Steering shafts on an underwater vehicle turn in plain bearings that stand open to the water. One bearing design serves all ten places.

- Shaft: ground stainless steel, 9.94 mm.
- Seat: a reamed 14 mm hole in printed nylon. In the tail two bearings enter one hole, 13.5 mm long, from opposite ends.
- Hubs or collars turn against the outer faces and push on them lightly.
- The outer ones pass through an 18.5 mm hole in the skin.
- Worst side load: about 230 N on a bearing, from a fin at 2 m/s.
- Motion: slow swings up to 35° each way, with no grease.
- Fresh water, salt water and some sand.
- Thirty a year, replaceable with hand tools.

With no grease and water all round, the bearing has to be a plastic that swells little. Acetal does that and slides well on ground stainless steel. Bore, seat and flange are turned in one chucking, so they run true to each other.

The body is 6.5 mm long. Two of them fill 13 of the 13.5 mm hole and never touch. The seat is 14.09 mm for a press fit. Pressing closes the bore, so it is turned to 10.04 mm to finish near 10.00, which leaves 0.06 mm of play on the shaft.

A flange 18 mm across and 2.5 mm thick takes the push of the hub, and still passes the 18.5 mm hole. It also lengthens the bore to 9 mm: 230/(10 × 9) = 2.6 MPa, low for acetal. A 0.5 mm chamfer leads the body into its seat.

The part in OpenSCAD (millimetres):

```openscad
// Bush. Its bore closes to size as it is pressed in; a hub or a fin over the flange keeps it there.

$fn = 96;

STOCK_D = 10;
BUSH_D = 14;
BUSH_L = 6.5;
BUSH_FLANGE_D = 18;
BUSH_FLANGE = 2.5;
BUSH_TIGHT = 0.09;
BUSH_CLOSING = 0.04;

BORE_CHAMFER = 0.3;
SEAT_CHAMFER = 0.5;

bore = (STOCK_D + BUSH_CLOSING) / 2;
seat = (BUSH_D + BUSH_TIGHT) / 2;

module bush() {
    rotate_extrude()
        polygon([
            [bore, -BUSH_FLANGE + BORE_CHAMFER],
            [bore + BORE_CHAMFER, -BUSH_FLANGE],
            [BUSH_FLANGE_D / 2, -BUSH_FLANGE],
            [BUSH_FLANGE_D / 2, 0],
            [seat, 0],
            [seat, BUSH_L - SEAT_CHAMFER],
            [seat - SEAT_CHAMFER, BUSH_L],
            [bore + BORE_CHAMFER, BUSH_L],
            [bore, BUSH_L - BORE_CHAMFER]
        ]);
}

bush();
```
